A drone's two front motor pods are open below. Each needs a lid that also houses a radio antenna, clear of the metal pod. That makes 1,000 a year.

Datum: rotor axis, z = 0 at the pod's underside, x away from the arm. The pod's rim is at z = 2.5, with a foam gasket 1.5 mm thick that seals when pressed to half. The rim is 68 mm across, with a neck toward the arm that ends at x = -40. Four M2.5 threads lie at radius 28, at 52 and 128 degrees to either side of the x axis.

The antenna is a strip of 2 x 10 x 53 mm. It stands upright with its top at z = 4.5, where its cable joins from above, and its broad side faces along x. It must hang in the open below the pod, at x = 20.5. Loads are the gasket's push, the air stream and knocks in handling. Sun, rain, 45 °C.

Radio waves must pass, so metal is out. I mould the lid in ASA, which stands sunlight, in one piece with a hollow fin for the antenna. A separate fin would add a joint to seal.

The plate is 1.75 mm thick, which leaves 0.75 mm for the foam. Round each screw a small stop rises to z = 2.5 and meets the rim, so that tightening cannot crush the gasket further. The screw heads sit in recesses 0.8 mm deep.

The fin reaches 50 mm down and tapers from 14 x 21 to 10 x 17 mm. That taper lets a plain core draw out of it upward, without slides. Its walls are about 1.5 mm on the flats and 1.1 mm at the bevelled corners, and at the tip the hollow is still 7 x 14 mm round the strip. That leaves the strip loose, so its foot is glued to the hollow's floor, at z = -48.5. A knock on the tip bends the root most, so the root flares by 2 mm, and a rib 2 mm thick braces it toward the arm.

CAD program (FreeCAD, mm):

```python
"""Front pod cover. With the hollow fin that houses a link antenna."""

import math
import FreeCAD as App
import Part
from FreeCAD import Vector

ROOT_R = 0.75
POD_D = 68
POD_AXIS = 15
POD_DRAFT = 1
COVER_T = 2.5
CLAMP_AF = 30
COVER_END = -40
NECK_ROWS = [(-54, 15), (-47, 15.6), (-40, 17.4), (-33, 20.2), (-24, 23.5)]  # x, half width
COVER_SCREWS = [(28 * math.cos(math.radians(a)), 28 * math.sin(math.radians(a))) for a in (52, 128, -128, -52)]
COVER_FACE = COVER_T - 0.75
COVER_STOP_R = 2.3
FIN_X, FIN_LENGTH, FIN_ROOT, FIN_TIP, FIN_FLARE = 19, 50, (14, 21), (10, 17), 2
CLEARANCE = {2: 2.4, 2.5: 2.9, 3: 3.4, 4: 4.5}


def tan(degrees):
    return math.tan(math.radians(degrees))


def outline(points):
    """A closed wire through the points."""
    return Part.makePolygon(points + points[:1])


def neck_section(z):
    """The neck at a height on the octagon's lower slopes; it widens toward the pod."""
    high, flat = CLAMP_AF / 2, CLAMP_AF / 2 * tan(22.5)
    spread = z * (1 - flat * tan(1.5) / (high - flat))
    side = [(x, half - high + flat + spread) for x, half in NECK_ROWS]
    return outline([Vector(x, -y, z) for x, y in side] + [Vector(x, y, z) for x, y in side[::-1]])


def pod_skin():
    """The outer body of a pod, up to the inner face of the cover."""
    r = POD_D / 2
    r_edge = r - (POD_AXIS - 0.5) * tan(POD_DRAFT)
    r_face = r - (POD_AXIS - COVER_FACE) * tan(POD_DRAFT)
    rim = Part.makeCone(r - 0.7, r_edge, 0.5)
    body = Part.makeCone(r_edge, r_face, COVER_FACE - 0.5, Vector(0, 0, 0.5))
    neck = Part.makeLoft([neck_section(0), neck_section(COVER_FACE)], True, True)
    return rim.fuse(body).fuse(neck).removeSplitter()


def pod_cover():
    box = Part.makeBox(80, 80, COVER_FACE, Vector(COVER_END + 0.2, -40, 0))
    cover = pod_skin().common(box).removeSplitter()
    for x, y in COVER_SCREWS:
        cover = cover.fuse(Part.makeCylinder(COVER_STOP_R, COVER_T - COVER_FACE, Vector(x, y, COVER_FACE)))
    for x, y in COVER_SCREWS:
        cover = cover.cut(Part.makeCylinder(CLEARANCE[2.5] / 2, COVER_T, Vector(x, y, 0)))
        cover = cover.cut(Part.makeCylinder(2.5, 0.8, Vector(x, y, 0)))
    return cover


def fin_section(x, z, length, width, chamfer):
    """A rectangle with chamfered corners, centred on x."""
    a, b, c = length / 2, width / 2, chamfer
    corners = [(a, c - b), (a, b - c), (a - c, b), (c - a, b), (-a, b - c), (-a, c - b), (c - a, -b), (a - c, -b)]
    return outline([Vector(x + dx, dy, z) for dx, dy in corners])


def fin_form(wall):
    sections = []
    for z, (length, width), shift in ((0.5 + 2 * wall, FIN_ROOT, 0), (wall - FIN_LENGTH, FIN_TIP, 1.5)):
        sections.append(fin_section(FIN_X + shift, z, length - 2 * wall, width - 2 * wall, 2.5 - wall))
    form = Part.makeLoft(sections, True, True)
    if wall:
        tip_edges = [e for e in form.Edges if e.CenterOfMass.z < wall - FIN_LENGTH + 0.1]
        form = form.makeFillet(ROOT_R, tip_edges)
    return form


part = pod_cover().fuse(fin_form(0))

sections = []
for z, flare in ((0.1, FIN_FLARE), (-1.5 * FIN_FLARE, -0.4)):
    sections.append(fin_section(FIN_X, z, FIN_ROOT[0] + 2 * flare, FIN_ROOT[1] + 2 * flare, 2.5 + 0.6 * flare))
part = part.fuse(Part.makeLoft(sections, True, True))

gusset = Part.Face(outline([Vector(x, -1, z) for x, z in [(-8, 0.5), (FIN_X - 4, 0.5), (FIN_X - 4, -13)]]))
gusset = gusset.extrude(Vector(0, 2, 0))
draft = Part.Face(outline([Vector(-FIN_X, y, z) for y, z in [(-1, 0.5), (1, 0.5), (0.7, -13), (-0.7, -13)]]))
gusset = gusset.common(draft.extrude(Vector(2 * FIN_X, 0, 0)))
part = part.fuse(gusset).removeSplitter()

# The sharp inside corners around the flare and along both sides of the gusset
root_edges = [
    e for e in part.Edges
    if abs(e.CenterOfMass.z) < 0.01
    and e.BoundBox.XMax > 0
    and e.BoundBox.YMin > -FIN_ROOT[1]
    and e.BoundBox.YMax < FIN_ROOT[1]
]
part = part.makeFillet(ROOT_R, root_edges)
part = part.cut(fin_form(1.5))

result = part
Part.show(result)
```
